This body turns on the spindle of a left mountain bike pedal and carries a shoe binding on each face, the second being the first turned half round about the spindle. From the spindle's axis and the binding's middle (x toward the crank, y forward, z up), it holds two bearing cups 16.04 mm across with their backs at x = 19.6 and −7.6, a seal of 17.6 in its mouth at x = 46 and a cap of 18.2 at x = −24.4; each face has a steel plate seated at z = 9.7 with M4 screws at y = ±9.7, a jaw 36 wide that swings back 18 degrees on a 3.9 pin at y = −17.5, z = 4.5, and a 4.8 adjusting screw at z = −2.8 that pulls its 7.6 washer forward against y = −29.5 with up to 240 N. The plate has a waist 7 wide and, at its front end, a hook whose neck is 9.4 wide with its front at y = 24.5. The pin is M5 under a 6.8 head that seats at x = 24.4; the washer has two tabs, 2 wide and 11 across their tips; the screw's nut plate, which the jaw's springs push forward, stops at y = −14.5 when slackest; and the cap snaps in by beads 18.8 across, at x = −21.4 to −21.8. It bears 1,000 N on a plate, 1,500 N once, in mud, and 200,000 are needed a year.

At this volume a shape with so many seats is pressure die cast, in aluminium A380, then bored, tapped and painted. A tube 19 mm across runs along the spindle, inside a frame whose windows are open from face to face, so that the die pulls straight and mud falls through. Outer walls and windows have 2 to 3 degrees of draft.

The bore narrows from both ends to 12.2. Each cup gets a 16 mm seat and a shoulder 1.5 wide; the wall round the outer cup is down to 1.5. Each plate sits on a boss that runs across the tube, so the rider's weight goes almost straight into it.

Pads at x = ±18.3 guide the jaw with 0.3 to spare each side, and ledges under its foot stop it at 18 degrees. The pin's hole is threaded M5 on the crank side and blind on the other. The washer's seat in the end bar has two notches that keep it from turning.

The model, in FreeCAD:

```python
"""Body."""

import FreeCAD as App
import Part
from FreeCAD import Vector
from math import atan2, cos, degrees, hypot, radians, sin, sqrt, tan

DRAFT = 2
CAGE_ROW, CAGE_DRAFT = (0, 24.9, 31.1, 31.1), 3  # z, half width, jaw end, hook end
DOME = [(31.3, 0), (29.5, 7), (26.7, 14)]  # y, z outside the hook's end bar
CAGE_X, SIDE_R, END_R, CORNER_R = 0.3, 115, 75, 8
BEVEL_ROW, BEVEL_ANGLE, BEVEL_CORNER_R = (5, 28, 31.4, 31), 36, 12  # the bevel along the jaw's end bar
WINDOW_ROW, WINDOW_SIDE_R, WINDOW_END_R, WINDOW_CORNER_R = (14, 19.4, 28, 25.4), 1500, 110, 3
SIDE_TOP = [(-33, 7.1), (-7, 11), (3.5, 11), (15, 4.9), (33, 3)]  # y, z along a side bar
RAMP = [(9.6, 11.6, 2.5), (13.8, 3.8, 5), (16.92, 2.3, 0)]  # x, z, radius along the hook's end bar
LUG_W, LUG_Y, LUG_TOP, BROW_R, RECESS_W, RECESS_Y = 15.4, 22.6, 13.2, 0.7, 10.2, 24.8
LEDGE = [(24.7, 0), (24.5, 6.2), (20, 8.2)]  # y, z under the plate's tongue
TUBE_R, NECK_R, NECK_END = 9.5, 10.2, 46
SEAT_Z, BOSS_W, SCREW_Y = 9.7, 8.4, 9.7
RIB_X, RIB_SIZE, RIB_TOP, RIB_BASE = 4.5, (1.5, 6), 10.6, (12.2, 7)
EAR_PAD_X, EAR_PAD_L, EAR_PAD_TOP = 18.3, 6, 8
STOP_X, STOP_Y = 14.6, -24  # ledges on which the open jaw stops
EDGE_R = 0.8
INNER_ROW, OUTER_ROW = 22, -10  # both lie near the binding, so that the spindle is bent little where it is thin
CUP_SEAT_D = 16
CUP_RIM = 2
CUP_BACK = 2.4
INNER_SHOULDER, OUTER_SHOULDER = INNER_ROW - CUP_BACK, OUTER_ROW + CUP_BACK
BORE_D, WAIST_D, WAIST_X, NECK_BORE, NECK_BORE_END = 13, 12.2, 6, 17, INNER_ROW + CUP_RIM + 0.5
CAP_SEAT_D = 18
CAP_X = -24.4
CAP_L = 3.6
GROOVE_R, GROOVE_W = 9.5, 1.5  # for the beads
SCREW_D = 4
SCREW_MOUTH = 5.2
PIVOT_Y = -17.5
PIVOT_Z = 4.5
JAW_LEAN = 22
JAW_OPEN = 18
JAW_BACK = 7.9
JAW_FOOT = -3.6
BOLT_THREAD = 5
BOLT_PITCH = 0.8
BOLT_SEAT = 24.4
BOLT_HOLE, BOLT_HOLE_END, BOLT_SPOT, BOLT_PAD, BOLT_MOUTH = 4, -21.8, 12, (5, 7.4), 5.1  # the mouth clears the bolt's plain neck
ADJUST_Z = -2.8
ADJUST_SEAT = -29.5
ADJUST_HOLE = 5
ADJUST_BOSS_W, ADJUST_BOSS_H, ADJUST_BOSS_R, ADJUST_BOSS_BACK = 7.6, 9.5, 2.8, -28.6
BOSS_FOOT, BOSS_NOSE = -(LEDGE[2][1] + 0.2), -24.3  # the boss ends well behind the springs' legs
REST_Y, REST_SIZE = 14.5, (6, 3)  # a pad on which the slack nut plate rests
TAB_WASHER_D = 7.6
TAB_SPAN = 11
TAB_W = 2


def on_back(out, up, opened=0):
    """y and z of a point of the jaw, given out from the pivot and up along the back."""
    lean = radians(JAW_LEAN - opened)
    return PIVOT_Y - out * cos(lean) + up * sin(lean), PIVOT_Z + out * sin(lean) + up * cos(lean)


FOOT_Y, FOOT_Z = on_back(JAW_BACK, JAW_FOOT, JAW_OPEN)
STOP_Z = FOOT_Z - (STOP_Y - FOOT_Y) * tan(radians(JAW_LEAN - JAW_OPEN))


def plan(z, half, jaw_end, hook_end, side_r, end_r, corner_r, x=0):
    """An outline of four arcs with round corners, at height z."""
    sides = [(x + half - side_r, 0, side_r), (0, hook_end - end_r, end_r),
             (x + side_r - half, 0, side_r), (0, end_r - jaw_end, end_r)]
    following = sides[1:] + sides[:1]
    corners = []
    for (xa, ya, ra), (xb, yb, rb) in zip(sides, following):
        apart = hypot(xb - xa, yb - ya)
        ux, uy = (xb - xa) / apart, (yb - ya) / apart
        along = ((ra - corner_r) ** 2 - (rb - corner_r) ** 2 + apart ** 2) / (2 * apart)
        across = sqrt((ra - corner_r) ** 2 - along ** 2)
        cx, cy = xa + ux * along - uy * across, ya + uy * along + ux * across
        start, end = degrees(atan2(cy - ya, cx - xa)), degrees(atan2(cy - yb, cx - xb))
        corners.append((Vector(cx, cy, z), corner_r, start, end))
    arcs = []
    for corner, (cx, cy, radius), after in zip(corners, following, corners[1:] + corners[:1]):
        arcs += [corner, (Vector(cx, cy, z), radius, corner[3], after[2])]
    return arcs


def outline(arcs, up, inset):
    """Edges of arcs (centre, radius, start, end) moved up and inwards, with lines between those that do not meet."""
    curves = [Part.makeCircle(radius - inset, centre + Vector(0, 0, up), Vector(0, 0, 1), start, end)
              for centre, radius, start, end in arcs]
    edges = []
    for curve, after in zip(curves, curves[1:] + curves[:1]):
        edges.append(curve)
        a, b = curve.valueAt(curve.LastParameter), after.valueAt(after.FirstParameter)
        if a.distanceToPoint(b) > 1e-6:
            edges.append(Part.makeLine(a, b))
    return edges


def drafted(arcs, height, taper=DRAFT):
    """A solid on an outline of arcs, narrowing away from it."""
    near = outline(arcs, 0, 0)
    far = outline(arcs, height, abs(height) * tan(radians(taper)))
    faces = [Part.Face(Part.Wire(near)), Part.Face(Part.Wire(far))]
    for a, b in zip(near, far):
        a1, a2 = a.valueAt(a.FirstParameter), a.valueAt(a.LastParameter)
        b1, b2 = b.valueAt(b.FirstParameter), b.valueAt(b.LastParameter)
        if isinstance(a.Curve, Part.Circle):
            turn = degrees(a.LastParameter - a.FirstParameter)
            faces.append(Part.makeLine(a1, b1).revolve(a.Curve.Center, Vector(0, 0, 1), turn))
        else:
            faces.append(Part.Face(Part.makePolygon([a1, a2, b2, b1, a1])))
    return Part.makeSolid(Part.makeShell(faces))


def pads(size, radius, height, points=((0, 0),), z=0, taper=DRAFT):
    """Drafted blocks with round corners, standing at height z."""
    dx, dy = size[0] / 2 - radius, size[1] / 2 - radius
    corners = ((dx, dy, 0), (-dx, dy, 90), (-dx, -dy, 180), (dx, -dy, 270))
    return [drafted([(Vector(x + cx, y + cy, z), radius, turn, turn + 90) for cx, cy, turn in corners], height, taper)
            for x, y in points]


def block(width, length, height):
    """A drafted block with sharp corners."""
    x, y, inset = width / 2, length / 2, height * tan(radians(DRAFT))
    wedge = Part.makeWedge(-x, 0, -y, inset - y, inset - x, x, height, y, y - inset, x - inset)
    return wedge.rotated(Vector(0, 0, 0), Vector(1, 0, 0), 90)


def lug_prism():
    """The drafted sides of the lug ahead of the hook."""
    return block(LUG_W, 30, LUG_TOP + 1).translated(Vector(0, 25, 0))


def top_edges(shape):
    """The edges along y on top of a shape."""
    top = shape.BoundBox.ZMax
    return [edge for edge in shape.Edges if edge.BoundBox.ZMin > top - 0.01 and edge.BoundBox.XLength < 0.01]


def section(points, x=0):
    """Points given by y and z, in the plane at x."""
    return [Vector(x, y, z) for y, z in points]


def turned(points):
    """A solid turned about the x axis, from x and radius."""
    corners = [Vector(x, radius, 0) for x, radius in points]
    return Part.Face(Part.makePolygon(corners + corners[:1])).revolve(Vector(0, 0, 0), Vector(1, 0, 0), 360)


def half_turn(shape):
    """The same shape on the other side of the body."""
    return shape.rotated(Vector(0, 0, 0), Vector(1, 0, 0), 180)


def half_cage():
    """Side bars, end bars and screw bosses above the parting."""
    bevel = Part.makeBox(60, 20, 4, Vector(-30, -35, BEVEL_ROW[0])).cut(
        drafted(plan(*BEVEL_ROW, SIDE_R, END_R + BEVEL_ROW[2] - CAGE_ROW[2], BEVEL_CORNER_R, CAGE_X), 4, BEVEL_ANGLE)
    )
    # The lug ends within the end bar
    corners = section([(29, 0), (29, LUG_TOP), (LUG_Y + 0.2, LUG_TOP), (LUG_Y, SEAT_Z), (LEDGE[2][0] + 0.1, SEAT_Z), *LEDGE[::-1]], -LUG_W)
    lug = Part.Face(Part.makePolygon(corners + corners[:1])).extrude(Vector(2 * LUG_W, 0, 0)).common(lug_prism())
    lug = lug.makeFillet(EDGE_R, top_edges(lug))
    recess = pads((RECESS_W, 10), 0.8, 5, [(0, RECESS_Y - 5)], SEAT_Z, -DRAFT)[0]
    lug = lug.cut(recess)

    shell = drafted(plan(*CAGE_ROW, SIDE_R, END_R, CORNER_R, CAGE_X), 14, CAGE_DRAFT)
    # The window narrows downwards
    window = drafted(plan(*WINDOW_ROW, WINDOW_SIDE_R, WINDOW_END_R, WINDOW_CORNER_R), -15)

    ramp = [Vector(x, 32, z) for x, z, _ in RAMP]
    ramp += [Vector(-x, 32, z) for x, z, _ in reversed(RAMP)]
    rise = Part.Face(Part.makePolygon(ramp + ramp[:1])).extrude(Vector(0, -10, 0))
    for _, z, radius in RAMP[:2]:
        rise = rise.makeFillet(radius, [edge for edge in rise.Edges
                                        if edge.BoundBox.YLength > 1 and abs(edge.CenterOfMass.z - z) < 0.01])

    corners = section([SIDE_TOP[-1], (SIDE_TOP[-1][0], 0), (SIDE_TOP[0][0], 0), *SIDE_TOP[:3]], -30)
    arc = Part.Arc(*section(SIDE_TOP[2:], -30)).toShape()
    cage = Part.Face(Part.Wire([Part.makePolygon(corners), arc])).extrude(Vector(60, 0, 0))
    for crest, radius in ((SIDE_TOP[1], 30), (SIDE_TOP[2], 5)):
        point = Vector(0, *crest)
        cage = cage.makeFillet(radius, [min(cage.Edges, key=lambda edge: edge.CenterOfMass.distanceToPoint(point))])
    cage = cage.common(shell)
    # The outer edges of the top; those across it run straight along x
    cage = cage.makeFillet(EDGE_R, [edge for edge in cage.Edges if edge.BoundBox.ZMin > 1 and edge.BoundBox.YLength > 0.01])
    cage = cage.fuse(rise).cut(window).fuse(lug)

    end_y = CAGE_ROW[3] - END_R
    corners = section([DOME[0], (35, 0), (35, DOME[2][1]), DOME[2]])
    arc = Part.Arc(*section(DOME[::-1])).toShape()
    dome = (
        Part.Face(Part.Wire([Part.makePolygon(corners), arc]))
        .revolve(Vector(0, end_y, 0), Vector(0, 0, 1), 50)
        .rotated(Vector(0, end_y, 0), Vector(0, 0, 1), -25)
    )
    cage = cage.cut(dome)
    brow = [edge for edge in cage.Edges if edge.CenterOfMass.z > LUG_TOP - EDGE_R and edge.BoundBox.YMin > RECESS_Y + 1]
    cage = cage.makeFillet(BROW_R, brow).cut(bevel)

    # Pads beside the jaw's ears, ledges under its foot, and pads for the pivot bolt's head and the slack nut plate
    added = []
    for xs, y, size, height in (((EAR_PAD_X + 1.5, -EAR_PAD_X - 1.5), PIVOT_Y, (3, EAR_PAD_L), EAR_PAD_TOP),
                                ((STOP_X + 2.5, -STOP_X - 2.5), STOP_Y - 1.7, (5, 3.6), STOP_Z), ((BOLT_SEAT - 1.2,), PIVOT_Y, BOLT_PAD, EAR_PAD_TOP),
                                ((0,), REST_Y - REST_SIZE[1] / 2, REST_SIZE, EAR_PAD_TOP)):
        added += pads(size, 1.3, height, [(x, y) for x in xs])
    # Seat of the plate, with a rib each side of its waist
    added.append(drafted([(Vector(0, SCREW_Y, 0), BOSS_W / 2, 0, 180), (Vector(0, -SCREW_Y, 0), BOSS_W / 2, 180, 360)], SEAT_Z))
    added += pads(RIB_BASE, 0.8, 4, z=SEAT_Z - 4)
    added += pads(RIB_SIZE, 0.5, 3, [(RIB_X, 0), (-RIB_X, 0)], RIB_TOP - 3)
    for pad in added:
        cage = cage.fuse(pad)
    return cage.removeSplitter()


def adjuster_room():
    """Hole and seat of the tension screw, with notches for the washer's tabs."""
    seat = Vector(0, ADJUST_SEAT, ADJUST_Z)
    washer = Part.makeCylinder(TAB_WASHER_D / 2 + 0.3, 3)
    tab_r = (TAB_W + 0.4) / 2
    tab_x = (TAB_SPAN + 0.6) / 2 - tab_r
    tabs = drafted([(Vector(tab_x, 0, 0), tab_r, -90, 90), (Vector(-tab_x, 0, 0), tab_r, 90, 270)], 3, 0)
    room = washer.fuse(tabs).removeSplitter().rotated(Vector(0, 0, 0), Vector(1, 0, 0), 90).translated(seat)
    length, radius = BOSS_NOSE + 0.4 - ADJUST_SEAT, ADJUST_HOLE / 2 + 0.25
    hole = Part.makeCone(radius, radius - length * tan(radians(DRAFT)), length, seat, Vector(0, 1, 0))
    return room.fuse(hole)


def at_neck_root(edge):
    """Whether an edge is a seam between the neck and the outside of the cage."""
    x, y, z = edge.valueAt((edge.FirstParameter + edge.LastParameter) / 2)
    return not isinstance(edge.Curve, (Part.Line, Part.Circle)) and x > CAGE_ROW[1] - 2 and abs(hypot(y, z) - NECK_R) < 0.005


def neck_tube():
    """The tube round the spindle, with its neck."""
    bend = atan2(NECK_R - TUBE_R, 20 - 16)
    start = Vector(16 - 10 * tan(bend / 2), 0, TUBE_R)
    middle, end = [start + Vector(10 * sin(turn), 0, 10 * (1 - cos(turn))) for turn in (bend / 2, bend)]
    tip = EDGE_R * (1 - cos(radians(45)))
    rim, crown = Vector(NECK_END, 0, NECK_R - EDGE_R), Vector(NECK_END - EDGE_R, 0, NECK_R)
    profile = Part.Wire([
        Part.makePolygon([start, Vector(-21, 0, TUBE_R), Vector(-21, 0, 0), Vector(NECK_END, 0, 0), rim]),
        Part.Arc(rim, Vector(NECK_END - tip, 0, NECK_R - tip), crown).toShape(),
        Part.makePolygon([crown, Vector(20, 0, NECK_R), end]),
        Part.Arc(end, middle, start).toShape(),
    ])
    return Part.Face(profile).revolve(Vector(0, 0, 0), Vector(1, 0, 0), 360)


def body_blank():
    """The body without its bore and drilled holes."""
    half, room = half_cage(), adjuster_room()
    # round the tension screw
    boss = block(ADJUST_BOSS_W, BOSS_NOSE - ADJUST_BOSS_BACK, ADJUST_BOSS_H)
    boss = boss.translated(Vector(0, (ADJUST_BOSS_BACK + BOSS_NOSE) / 2, BOSS_FOOT))
    boss = boss.makeFillet(ADJUST_BOSS_R, top_edges(boss))
    blank = half.fuse(half_turn(half)).fuse(boss).fuse(half_turn(boss)).fuse(neck_tube())
    blank = blank.makeFillet(EDGE_R, [edge for edge in blank.Edges if at_neck_root(edge)])  # the neck's root
    return blank.cut(room).cut(half_turn(room))


bore = turned(  # seats of cap, cups and seal
    [(-26, 0), (NECK_END + 1, 0), (NECK_END + 1, NECK_BORE / 2), (NECK_BORE_END, NECK_BORE / 2), (NECK_BORE_END, CUP_SEAT_D / 2),
     (INNER_SHOULDER, CUP_SEAT_D / 2), (INNER_SHOULDER, BORE_D / 2), (WAIST_X, WAIST_D / 2),
     (OUTER_SHOULDER, BORE_D / 2), (OUTER_SHOULDER, CUP_SEAT_D / 2), (CAP_X + CAP_L, CUP_SEAT_D / 2), (CAP_X + CAP_L, GROOVE_R),
     (CAP_X + CAP_L - GROOVE_W, GROOVE_R), (CAP_X + CAP_L - GROOVE_W, CAP_SEAT_D / 2), (-26, CAP_SEAT_D / 2)]
)
bore = bore.rotated(Vector(0, 0, 0), Vector(1, 0, 0), 40)  # keeps its seam off the parting
body = body_blank().cut(bore)
for y in (SCREW_Y, -SCREW_Y):
    body = body.cut(Part.makeCylinder(SCREW_D / 2, 2 * SEAT_Z, Vector(0, y, -SEAT_Z)))
    for side in (1, -1):
        body = body.cut(Part.makeCone(SCREW_MOUTH / 2, 0, SCREW_MOUTH / 2, Vector(0, y, side * SEAT_Z), Vector(0, 0, -side)))
for side in (1, -1):
    bolt = turned(
        [(BOLT_HOLE_END, 0), (26, 0), (26, BOLT_SPOT / 2), (BOLT_SEAT, BOLT_SPOT / 2), (BOLT_SEAT, BOLT_MOUTH / 2), (BOLT_SEAT - BOLT_PITCH, BOLT_MOUTH / 2),
         (BOLT_SEAT - BOLT_PITCH, BOLT_THREAD / 2), (17, BOLT_THREAD / 2), (17, BOLT_HOLE / 2), (BOLT_HOLE_END, BOLT_HOLE / 2)]
    )
    body = body.cut(bolt.translated(Vector(0, side * PIVOT_Y, side * PIVOT_Z)))

result = body.removeSplitter()
Part.show(result)
```
